- We need 2,400 a year of the block that ends a row of electrode plates in a plasma coating boat. It spaces the last two plates' ears and carries current to the last plate: 13 kW / 400 V / 10 plates = 3.3 A.
- Datum: the axes of two level 8 mm rods, 20 mm apart, which pass through both ears and the block.
- The ears' facing sides are 24.5 mm apart. Both ears are 40 mm long, centred on the rods, and reach 9 mm above the axes. The inner ear reaches 23 mm below them, the outer one only 9 mm.
- The rods clamp the row with 375 N and grow 7.6e-6/K.
- Lifting: 288 N in a jerk, over four such blocks, is 72 N upward on each.
- Parts of opposite polarity begin 28 mm inboard of the ears and 68 mm below the inner one. Stay 7 mm away from them.
- 480 °C, 2 mbar, silane, ammonia, plasma, then hydrofluoric acid. No metal.

Current, heat and acid without metal call for purified graphite. It is ordered at 7.6e-6/K, like the rods: a 4.5e-6/K grade would grow 3.1e-6 × 460 × 24.5 = 0.035 mm less than they do, and loosen the clamp.

The block is milled to 40 × 32 mm, the inner ear's outline, so the whole of that ear bears. Its two contact faces are then ground 24.5 mm apart, within 0.02 mm, because this width spaces the plates.

The outer ear is only 18 mm high. A bevel along the lower outer edge, 14 mm high and 10 mm deep, ends the block's face level with that ear. The rods then pass through the middle of the remaining 18 mm. There the pressure is 375 N / 609 mm² = 0.6 MPa.

The holes are 8.4 mm, so the rods pass freely. Friction on the two faces must therefore hold the lifting load: 72 / (2 × 375) asks for a coefficient of about 0.1, which is to be tested.

The part in FreeCAD (millimetres):

```python
"""Angled block."""

import FreeCAD as App
import Part
from FreeCAD import Vector

PLATE_T = 2.5
GAP = 11
BLOCK_L, BLOCK_H, BLOCK_W = 40, 32, 2 * GAP + PLATE_T
ROD_EDGE, END_ROD_PITCH = 9, 20
BEVEL_W, BEVEL_H = 10, 14
END_HOLE = 8.4
BLOCK_HOLES = [(side * END_ROD_PITCH / 2, ROD_EDGE) for side in (-1, 1)]


def block():
    """x along the boat, y down from the upper edge, 9 mm above the rods' axes, z along the rods to the outer ear."""
    body = Part.makeBox(BLOCK_L, BLOCK_H, BLOCK_W, Vector(-BLOCK_L / 2, 0, -BLOCK_W / 2))
    holes = [
        Part.makeCylinder(END_HOLE / 2, BLOCK_W + 2, Vector(x, y, -BLOCK_W / 2 - 1))
        for x, y in BLOCK_HOLES
    ]
    return body.cut(holes)


x, y, z = -BLOCK_L / 2, BLOCK_H, BLOCK_W / 2
bevel = Part.Face(Part.makePolygon([
    Vector(x, y, z),
    Vector(x, y - BEVEL_H, z),
    Vector(x, y, z - BEVEL_W),
    Vector(x, y, z),
])).extrude(Vector(BLOCK_L, 0, 0))

result = block().cut(bevel)
Part.show(result)
```
